A garden hose joins a washer pump through a swivel nut, and this stem fixes that nut to the pump while letting it spin. Measured out from the pump's face, the nut has a 21.5 mm bore from 4 mm to a ledge at 13.9 mm, then opens to more than 27 mm, with a 3/4-11.5 NH hose thread from 20.5 mm to its mouth at 30 mm, whose crests leave about 24.4 mm for the stem to pass, and the hose washer, 14.5 mm inside and 28 mm outside, must seal on the stem at 16.5 mm. The pump's port has a 19 mm counterbore 2.2 mm deep for a 16 x 1.5 mm O-ring and an M18 x 1 thread to 12 mm. It passes 13.2 L/min of water at up to 50 °C and mains pressure, must not unscrew when the nut is turned, and 20,000 are needed a year.

The nut has to be captive, so the stem goes through it first and then into the pump. A 24 mm flange, 2.5 mm thick, holds the nut's ledge with 0.1 mm of play, and its outer face is the washer's sealing face. Below it a 21.4 mm barrel is the nut's bearing.

Once the nut is on, no spanner reaches the outside. I therefore broach a 10 mm hexagon, 12 mm deep, into the bore and drive the stem with a key through the nut's mouth. Its corners stay inside the washer's 14.5 mm hole, so they don't cut the seal.

The 10.2 mm bore passes 13.2 L/min at 2.7 m/s. The M18 x 1 shank is 10 mm long and set with thread locker, so that turning the nut can't loosen it. Turned brass suits the water and the running fit.

CAD program (CadQuery, mm):

```python
"""Inlet stem. Origin on the pump's face, z outward."""

import math

import cadquery as cq

RELIEF = 2.2  # thread reliefs, which also hold the O-rings of the ports
FRONT_Y = -42
SWIVEL_Y = -72
NH_DEPTH = 13.5
STEM_FLANGE = 2.5
STEM_THREAD = 10


def socket(across, top, depth):
    radius = across / 2 / math.cos(math.pi / 6)
    corners = [
        (radius * math.cos(k * math.pi / 3), radius * math.sin(k * math.pi / 3))
        for k in range(6)
    ]
    return (
        cq.Workplane("XY", origin=(0, 0, top))
        .polyline(corners)
        .close()
        .extrude(-depth)
    )


def threaded_end(d, length):
    """Corners of a fine thread that hangs under z = 0, with its relief."""
    return [(d / 2 - 0.7, -length), (d / 2, 0.7 - length), (d / 2, -RELIEF), (d / 2 - 0.7, -RELIEF), (d / 2 - 0.7, 0)]


top = FRONT_Y - SWIVEL_Y - NH_DEPTH
stem = (
    cq.Workplane("XZ")
    .polyline([
        (5.1, -STEM_THREAD),
        *threaded_end(18, STEM_THREAD),
        (10.7, 0),
        (10.7, top - STEM_FLANGE),
        (12, top - STEM_FLANGE),
        (12, top),
        (5.1, top),
    ])
    .close()
    .revolve(360, (0, 0, 0), (0, 1, 0))
    .cut(socket(10, top, 12))
)

result = stem
```
